This part hangs a quadcopter's camera mount from two rods. x is from the middle, z from the floor, in mm.

- Soft grommets on the rods at (±40, 241): body 18 mm, groove 3 mm wide.
- Battery tray, 48 mm wide with its underside at z = 190, and the battery on it up to z = 229: both pass through this part.
- Tray block: two M3 threads at (±10, 185).
- Roll bearing housing at (0, 158): 16 mm spigot, 28 mm flange, three M3 threads on a 22 mm circle, the first straight up.
- Standard servo, upright: output at (−57, 195), case 20 × 40.4 mm with its middle 10.1 mm above the output, ear holes 10 × 49.5 mm apart.

The hub is at z = 258. A hard landing pulls down 90 N at the housing, 11.6 mm in front of its seat; the servo's link pulls up to 60 N. Outdoors, 500 a year.

One plate that holds grommets, servo and bearing keeps their distances exact, whatever the rest of the aircraft does. Routed phenolic laminate gives all openings in one setting. The grommets' groove settles the thickness at 3 mm.

The passage for tray and battery is 56 × 47 mm, from z = 189.5 to 236.5. That leaves 4 mm at each side and 7.5 mm above the battery. On the right the plate narrows to 12 mm beside it. With its share of the tray's load, 52 N on 12 × 3 mm is a pull of only 1.4 MPa. The load hangs in front of the plate and also bends it above the housing: 90 N × 13 mm / 130 mm³ = 9 MPa.

The left side widens to x = −71 and leaves 3.7 mm outside the servo's window, which is 0.5 mm larger than the case. The housing's spigot sits in a 16.1 mm hole, which places the roll axis; its screws only clamp.

The top ends at z = 254, so the plate can move on its grommets without reaching the hub.

The model, in FreeCAD:

```python
"""Gimbal hanger, drawn flat: x and y here are the brief's x and z; the front face is at z = 0 and the thickness runs to the rear."""

import math
import FreeCAD as App
import Part
from FreeCAD import Vector

THIN, THICK = 2, 3
M3_CLEAR = 3.2
BOND = 0.05
RAIL_X, RAIL_Z = 40, 241
BLOCK = 10
BLOCK_B = (-10, 10)
TRAY_Z = 190
DAMPER_D = 18
HANGER_EAR, HANGER_CORNER, HANGER_WAIST, HANGER_DIP = 13, 8, 220, 8
TUNNEL = (56, 47)
TUNNEL_Z = 213
TRAY_BLOCK_Z = TRAY_Z - BLOCK / 2
SERVO = (40.4, 20)
SERVO_AXIS = 10.1
EAR_HOLES = (49.5, 10)
SERVO_MID = SERVO_AXIS - SERVO[0] / 2
SERVO_SCREWS = [(SERVO_MID + i * EAR_HOLES[0] / 2, j * EAR_HOLES[1] / 2) for i in (-1, 1) for j in (-1, 1)]
ROLL_Z = 158
ROLL_SERVO, SERVO_LOBE = (-57, 195), (-71, 175, 237)
HOUSING_D = 16
HOUSING_FLANGE = 28
HOUSING_PCD = 22


def polar(r, angle):
    return r * math.cos(math.radians(angle)), r * math.sin(math.radians(angle))


def circle_of(r, count, start=0):
    return [polar(r, start + 360 * k / count) for k in range(count)]


def both_sides(points):
    return [(side * x, y) for x, y in points for side in (1, -1)]


RAILS = both_sides([(RAIL_X, RAIL_Z)])
HOUSING_HOLES = circle_of(HOUSING_PCD / 2, 3, 90)


def rounded(points, radius):
    """A plate of the hanger's thickness, with every corner of its outline rounded."""
    corners = [Vector(x, y, 0) for x, y in points]
    arcs = []
    for k, corner in enumerate(corners):
        back = (corners[k - 1] - corner).normalize()
        ahead = (corners[(k + 1) % len(corners)] - corner).normalize()
        half = back.getAngle(ahead) / 2
        reach = radius / math.tan(half)
        middle = (back + ahead).normalize() * (radius / math.sin(half) - radius)
        arcs.append((corner + back * reach, corner + middle, corner + ahead * reach))
    edges = []
    for k, (start, middle, end) in enumerate(arcs):
        edges.append(Part.Arc(start, middle, end).toShape())
        edges.append(Part.LineSegment(end, arcs[(k + 1) % len(arcs)][0]).toShape())
    return Part.Face(Part.Wire(edges)).extrude(Vector(0, 0, THICK))


def rounded_rectangle(x, y, width, height, radius):
    w, h = width / 2, height / 2
    return rounded([(x - w, y - h), (x + w, y - h), (x + w, y + h), (x - w, y + h)], radius)


def discs(points, d):
    return [Part.makeCylinder(d / 2, THICK, Vector(x, y, 0)) for x, y in points]


def hanger_openings():
    """For the grommets on the rods, the tray with its battery, and the tray block's screws."""
    return [rounded_rectangle(0, TUNNEL_Z, *TUNNEL, THICK),
            *discs(RAILS, DAMPER_D),
            *discs([(x, TRAY_BLOCK_Z) for x in BLOCK_B], M3_CLEAR)]


def servo_openings(x, y):
    """For an upright servo with its output at the lower end."""
    return [rounded_rectangle(x, y - SERVO_MID, SERVO[1] + 0.5, SERVO[0] + 0.5, 1.1),
            *discs([(x + across, y - along) for along, across in SERVO_SCREWS], M3_CLEAR)]


def housing_openings(x, y):
    return [*discs([(x, y)], HOUSING_D + 2 * BOND),
            *discs([(x + u, y + v) for u, v in HOUSING_HOLES], M3_CLEAR)]


HANGER_X, HANGER_TOP, HANGER_LOW = RAIL_X + HANGER_EAR, RAIL_Z + HANGER_EAR, TRAY_Z - BLOCK
HANGER_SIDE = [(RAIL_X, HANGER_WAIST), (HANGER_X, HANGER_WAIST + HANGER_EAR), (HANGER_X, HANGER_TOP),
               (RAIL_X - HANGER_DIP, HANGER_TOP), (RAIL_X - 2 * HANGER_DIP, HANGER_TOP - HANGER_DIP)]

lobe, low, high = SERVO_LOBE
nose = (HOUSING_D / 2, ROLL_Z - HOUSING_FLANGE / 2 - THIN)
hanger = rounded([nose, (RAIL_X, HANGER_LOW), *HANGER_SIDE, *[(-x, z) for x, z in reversed(HANGER_SIDE[2:])],
                  (lobe, high), (lobe, low), (-nose[0], nose[1])], HANGER_CORNER)
hanger = hanger.cut(hanger_openings() + servo_openings(*ROLL_SERVO) + housing_openings(0, ROLL_Z))

result = hanger
Part.show(result)
```
